Between a servo motor's housing and its bought cable socket goes a plate that joins their different screw patterns, keeps spray out and earths the socket's metal shell. The housing offers a 39 mm square pad with M4 threads on a 30 mm square and a 34 mm recess 4.55 deep, holding a 2 mm gasket 25 mm across round a 17 mm lead passage. The socket has a 25.5 mm square flange with R3.5 corners and M3 screws on a 19.8 mm square, reaching 5.5 mm below it. The leads pass through the middle, where a 16.9 mm pilot reaches 2 mm into the plate and a 19 x 1.5 mm O-ring round it seals on the plate's top. A lead sleeve, also 16.9 mm outside, is glued into the plate below the pilot, and 3,000 plates a year are wanted.

Both screw patterns lie on the same diagonals, so the plate is mostly a matter of keeping them apart. With M4 heads 8 mm across, 0.6 mm remains to the socket's rounded corners.

The plate is 39 mm square and 5 thick, milled from 6061 flat bar in two set-ups. At this volume so small a block needs no tooling. Nickel plating keeps the surface conductive, which earths the shell.

Underneath, a 33.9 mm spigot, 3 mm high, centres in the housing's recess and squeezes the gasket from 2 to 1.55 mm. It also thickens the plate to 8 mm where the M3 threads run, enough for the screws' full reach. Those threads go right through, but they start outside the socket's O-ring and come out right at the gasket's outer rim, not inside it, so they open no path to the leads.

The lead hole is 17 mm, matching the passage below, and takes the socket's pilot and the sleeve with 0.1 mm of play. Its upper edge is broken.

The model, in build123d:

```python
"""Adapter plate."""

from math import cos, radians, sin
from build123d import *

pilot_play = 0.1
pad_w = 39
adapter_t = 5
adapter_pitch = 30
socket_pitch = 19.8
adapter_spigot_d = 34
adapter_spigot_h = 3
lead_bore = 17
adapter_corner = 0.6


def polar(r, angle):
    return r * cos(radians(angle)), r * sin(radians(angle))


def turned(point, angle):
    """A point (x, y, ...) turned about the origin."""
    c, s = polar(1, angle)
    return (point[0] * c - point[1] * s, point[0] * s + point[1] * c, *point[2:])


adapter_screws = [turned((adapter_pitch / 2, adapter_pitch / 2), 90 * k) for k in range(4)]
socket_screws = [turned((socket_pitch / 2, socket_pitch / 2), 90 * k) for k in range(4)]


def from_rear(points, z):
    return [Pos(x, y, z) for x, y in points]


with BuildPart() as plate:
    with BuildSketch():
        RectangleRounded(pad_w, pad_w, adapter_corner)
    extrude(amount=adapter_t)
    chamfer(plate.edges().group_by(Axis.Z)[-1], 0.3)
    with BuildSketch():
        Circle((adapter_spigot_d - pilot_play) / 2)
    extrude(amount=-adapter_spigot_h)
    chamfer(plate.edges().group_by(Axis.Z)[0], 0.3)
    with Locations((0, 0, adapter_t)):
        CounterSinkHole(lead_bore / 2, lead_bore / 2 + 0.3, counter_sink_angle=90)
    with Locations(*from_rear(adapter_screws, adapter_t)):
        Hole(2.25)
    with Locations(*from_rear(socket_screws, adapter_t)):
        Hole(1.5)  # M3

result = plate.part
```
